A crank must move a rack, but only in the later part of its swing. Design the toothed piece between them. Datum: the crank's axis, and Z from the rack's back face.

- **Rack:** module 3, 20°, 4 mm thick, pitch line 33 mm from the axis. Stroke 30 mm, with an overrun of up to 4.1 mm at each end.
- **Crank:** swings 43° to each side of its middle. Its front face is at Z −1, and an 8 mm pin stands out from it to Z 4, on a radius of 18 mm. The rack should start to move 9° before the middle, in both directions.
- **Hub:** a ground journal of 19.96 mm, from Z −1 to 4.5, on which the piece turns freely.
- **Fork:** sits on the hub in front of the piece, its back face at Z 4.5.
- **Coil spring:** swings past behind the rack, at least 38 mm from the axis, and reaches forward to Z −0.5.

The rack resists with up to 500 N. Greased, indoors, 6,000 a year.

For 30 mm at 33 mm radius the piece turns 52°, while the crank turns 86°. The difference, 34°, becomes an arc-shaped slot on the pin's radius: the crank runs free until its pin meets the slot's end, 9° before the middle. The slot is 8.1 mm wide.

A 33 mm pitch radius at module 3 means 22 teeth on a full circle. Four are kept, enough for the stroke and its overrun: 19.1 mm from mid-stroke the piece has turned 33°, and its last tooth, at 24.5°, is only 9° past the middle of the mesh. At 500 N one tooth sees about 500 / (4 × 3 × 0.33) = 126 MPa.

Teeth, slot and eye come straight from the press tool. The part is then hardened to 45 HRC, and its 20 mm bore is ground.

The teeth lie between Z 0 and 4 and end 36 mm from the axis, clear of the spring. Only a 25 mm boss round the bore reaches back to Z −0.8, so the part runs against the crank with its teeth in the rack's plane. The fork keeps it on the hub.

The model, in FreeCAD:

```python
"""Sector. Runs free on the crank's hub, its teeth toward -X. The crank's pin runs free in the slot,
and takes the sector along when it meets the slot's end."""

import FreeCAD as App
import Part
from FreeCAD import Vector
from math import acos, cos, degrees, radians, sin, tan

PLAY = 0.2  # the slot is wider than the pin by half of this
LEVER = 4  # thickness of the sector, as of the rack
STROKE = 30


def polar(radius, angle, centre=Vector(0, 0, 0)):
    return centre + Vector(radius * cos(radians(angle)), radius * sin(radians(angle)), 0)


SWING = 43
PIN = 8
RACK_MODULE, SECTOR_TEETH, RACK_TEETH = 3, 22, 4  # the sector keeps 4 teeth of 22
SECTOR_EYE, SECTOR_BORE, SECTOR_BOSS, SECTOR_PIN_RADIUS = 28, 20, 0.8, 18
SECTOR_RADIUS = RACK_MODULE * SECTOR_TEETH / 2
SECTOR_SWING = degrees(STROKE / 2 / SECTOR_RADIUS)  # to each side; the crank takes the sector along from 9 degrees before its middle
BACKLASH = 0.06  # modules off each tooth's thickness


def flipped(corners):
    return [Vector(c.x, -c.y, c.z) for c in reversed(corners)]


def prism(corners, start, end):
    face = Part.Face(Part.makePolygon([*corners, corners[0]]))
    return face.translated(Vector(0, 0, start)).extrude(Vector(0, 0, end - start))


def boss(diameter, start, end):
    return Part.makeCylinder(diameter / 2, end - start, Vector(0, 0, start))


def dog_slot(angle, thickness, play, swing, radius):
    """The arc in which a driving pin swings freely to each side."""
    half = (PIN + play) / 2
    first, last = angle - swing, angle + swing
    inner, outer = radius - half, radius + half
    edges = [
        Part.Arc(polar(outer, first), polar(outer, angle), polar(outer, last)).toShape(),
        Part.Arc(polar(outer, last), polar(half, last + 90, polar(radius, last)), polar(inner, last)).toShape(),
        Part.Arc(polar(inner, last), polar(inner, angle), polar(inner, first)).toShape(),
        Part.Arc(polar(inner, first), polar(half, first - 90, polar(radius, first)), polar(outer, first)).toShape(),
    ]
    return Part.Face(Part.Wire(edges)).extrude(Vector(0, 0, thickness))


def gear_diameter(module, teeth):
    return module * (teeth + 2)


def tooth_gaps(blank, module, teeth, width, first_gap):
    """Cuts involute spur teeth of 20 degrees into the blank, the first gap so many pitches from X."""
    pitch = module * teeth / 2
    base, root, tip = pitch * cos(radians(20)), pitch - 1.25 * module, pitch + 1.1 * module

    def involute(r):
        return degrees(tan(acos(base / r)) - acos(base / r))

    def half_gap(radius):
        return 90 / teeth + degrees(BACKLASH * module / 2 / pitch) - involute(pitch) + involute(max(radius, base))

    upper = [polar(r, half_gap(r)) for r in (root, pitch, tip)]
    lower = [polar(r, -half_gap(r)) for r in (root, pitch, tip)]
    crown = Vector(tip + module, 0, 0)
    profile = Part.Wire([
        Part.makeLine(upper[0], lower[0]),
        Part.Arc(*lower).toShape(),
        Part.makeLine(lower[2], crown),
        Part.makeLine(crown, upper[2]),
        Part.Arc(*reversed(upper)).toShape(),
    ])
    gap = Part.Face(profile).extrude(Vector(0, 0, width))
    corners = [e for e in gap.Edges if e.BoundBox.ZLength > width / 2 and e.CenterOfMass.x < root]
    gap = gap.makeFillet(0.3 * module, corners)
    return blank.cut([gap.rotated(Vector(0, 0, 0), Vector(0, 0, 1), (first_gap + i) * 360 / teeth) for i in range(teeth)])


edge = 180 * RACK_TEETH / SECTOR_TEETH
side = [Vector(0, -SECTOR_EYE / 2, 0), polar(1.25 * RACK_MODULE - SECTOR_RADIUS + 1, edge), polar(-2 * SECTOR_RADIUS, edge)]

part = boss(gear_diameter(RACK_MODULE, SECTOR_TEETH), 0, LEVER)
part = tooth_gaps(part, RACK_MODULE, SECTOR_TEETH, LEVER, 0)
part = part.common(prism([*side, *flipped(side)], 0, LEVER))
part = part.fuse(boss(SECTOR_EYE, 0, LEVER)).removeSplitter()
part = part.fuse(boss(SECTOR_EYE - 3, -SECTOR_BOSS, 0)).removeSplitter()  # keeps the teeth in the rack's plane
part = part.cut(boss(SECTOR_BORE, -SECTOR_BOSS, LEVER))
part = part.cut(dog_slot(180, LEVER, PLAY / 2, SWING - SECTOR_SWING, SECTOR_PIN_RADIUS))

result = part.removeSplitter()
Part.show(result)
```
